A chain drive on the side of a submersible robot runs in a grease-packed case. The case's wall is a 2.7 mm steel strip, bent to an outline of two half-rounds of 57 outside radius, 200 apart; this part closes its outer end. Sludge presses on it with up to 3 bar, while the ends of the chain's pins pass 4.5 mm behind it. Crews will grab the case by its edge. Sixty a year.

It's a flat cover with pressure on one side, so thickness is the only real question. Across the 114 mm width, taken as a strip resting on the wall, 4.76 mm plate sees 0.75 × 0.3 × 114² / 4.76² = 129 MPa, comfortably below the 235 of S235. The next thinner gauge, 3.04, would reach 316 and stay bent. The middle moves in by about 0.3 mm, far from the chain.

A domed cover would be lighter but needs a press tool, which 60 a year can't pay for. I laser-cut the plate to the wall's own outline, 314 by 114, so that it sits flush and is welded all round. There are no holes to seal.

The outer edge gets a 0.5 chamfer for the hands that hold it. Paint goes on once the case is welded.

The model, in FreeCAD:

```python
"""Case face."""

import FreeCAD as App
import Part
from FreeCAD import Vector

T5 = 4.76
EDGE_BREAK = 0.5  # on cut edges that a hand meets
CHAIN_PITCH = 19.05
CHAIN_LINKS = 34
CHAIN_TEETH = 13
CHAIN_C = (CHAIN_LINKS - CHAIN_TEETH) * CHAIN_PITCH / 2
CASE_R = 57


def rim_of(part, way):
    """The outline of the face that lies furthest along way."""
    return max(part.Faces, key=lambda f: f.CenterOfMass.dot(way)).OuterWire.Edges


Z = Vector(0, 0, 1)


def case_outline(r):
    outline = [
        Part.LineSegment(Vector(0, -r, 0), Vector(CHAIN_C, -r, 0)),
        Part.Arc(Vector(CHAIN_C, -r, 0), Vector(CHAIN_C + r, 0, 0), Vector(CHAIN_C, r, 0)),
        Part.LineSegment(Vector(CHAIN_C, r, 0), Vector(0, r, 0)),
        Part.Arc(Vector(0, r, 0), Vector(-r, 0, 0), Vector(0, -r, 0)),
    ]
    return Part.Face(Part.Wire([c.toShape() for c in outline]))


face = case_outline(CASE_R).extrude(Z * T5)  # it bears 3 bar from outside
face = face.makeChamfer(EDGE_BREAK, rim_of(face, Z))

result = face
Part.show(result)
```
